The shaft swings a welding gun ±10° at up to 30° a second. Positions are along its axis from the base plate's face, plus toward the motor, minus toward the arc.

- Two bearings, 12 × 24 × 6, at −13 to −7 and 13 to 19. They are pressed on the shaft and slide in their seats.
- A 12 mm lip seal at −19 to −14.
- A gear with a 15 mm bore, from −6 to 11.5, driven by a 4 mm cross pin at −1.5.
- The gun's clamp: a split 12 mm bore from −20 on. A 22 mm hole for the gun crosses it at −56.
- An M3 cap screw at −26 stands in the clamp's slot and limits the gun's setting angle.
- Torque: 7 N m, 9 at the drive's limit. Gun and cable bend the shaft with up to 6.2 N m at the rear bearing.
- Spatter and damp at the clamp end. 300 a year.

Bearings, gear and clamp line up along one axis, so the shaft is a simple stepped bar, 62 mm long. It is turned from both ends in collets and its three seats are ground. 303 stainless machines well and does not rust under the seal's lip or in the clamp.

The middle is 15 mm thick, from −7 to 13. It fills the gear's bore, and its ends are the shoulders that set the bearings 26 mm apart. The bearing seats are 12.005 mm for a light press. The rear one runs on to −20, so the seal has a ground surface as well.

The clamp end is 11.97 mm and slides into the open clamp. It stops at −43, 2 mm short of the gun's hole. At 12 mm diameter, 9 N m gives 27 MPa in shear and 6.2 N m gives 37 MPa in bending, before the cross holes.

At −26 a spot 1 mm deep gives the stop screw's head a flat seat, over an M3 thread right through.

The part in CadQuery (millimetres):

```python
"""Weave shaft. x is up: the work angle's stop stands on top. Its bearings lie 26 apart, against the ends of the gear's seat."""

import cadquery as cq

B6901 = (12, 24, 6, 15.8)
LEAD_IN = 0.4
SLIP = 0.02
GRIP = 0.03
PIN_PRESS = 0.02
JOURNAL = 0.005
DOWEL_TIGHT = 4 - PIN_PRESS
REAR_BEARING_Z = -13
WCASE_ROOM = 13
SHAFT_D = 12
SHAFT_END = -43
GEAR_BORE = 15
GEAR_PIN_Z = -1.5
CLAMP_Z = (-81, -20)
WORK_STOP_Z = -26
WORK_STOP_R = 5

GEAR_SEAT = (REAR_BEARING_Z + B6901[2], WCASE_ROOM)

clamp_r = (SHAFT_D - GRIP) / 2
journal_r = (SHAFT_D + JOURNAL) / 2
seat_r = (GEAR_BORE - SLIP) / 2
front_end = WCASE_ROOM + B6901[2]

# The half section, (radius, z), with its lead-ins
profile = [
    (0, SHAFT_END),
    (clamp_r - LEAD_IN, SHAFT_END),
    (clamp_r, SHAFT_END + LEAD_IN),
    (clamp_r, CLAMP_Z[1]),
    (journal_r, CLAMP_Z[1]),
    (journal_r, GEAR_SEAT[0]),
    (seat_r - LEAD_IN, GEAR_SEAT[0]),
    (seat_r, GEAR_SEAT[0] + LEAD_IN),
    (seat_r, GEAR_SEAT[1] - LEAD_IN),
    (seat_r - LEAD_IN, GEAR_SEAT[1]),
    (journal_r, GEAR_SEAT[1]),
    (journal_r, front_end - LEAD_IN),
    (journal_r - LEAD_IN, front_end),
    (0, front_end),
]

shaft = cq.Workplane("XZ").polyline(profile).close().revolve(360, (0, 0), (0, 1))

# The gear's pin goes right through
shaft = shaft.copyWorkplane(
    cq.Workplane("YZ", origin=(GEAR_BORE / 2, 0, GEAR_PIN_Z))
).hole(DOWEL_TIGHT)

# The work stop's flat seat, and a thread right through
shaft = shaft.copyWorkplane(
    cq.Workplane("YZ", origin=(SHAFT_D / 2, 0, WORK_STOP_Z))
).cboreHole(3, 6.5, SHAFT_D / 2 - WORK_STOP_R)

result = shaft
```
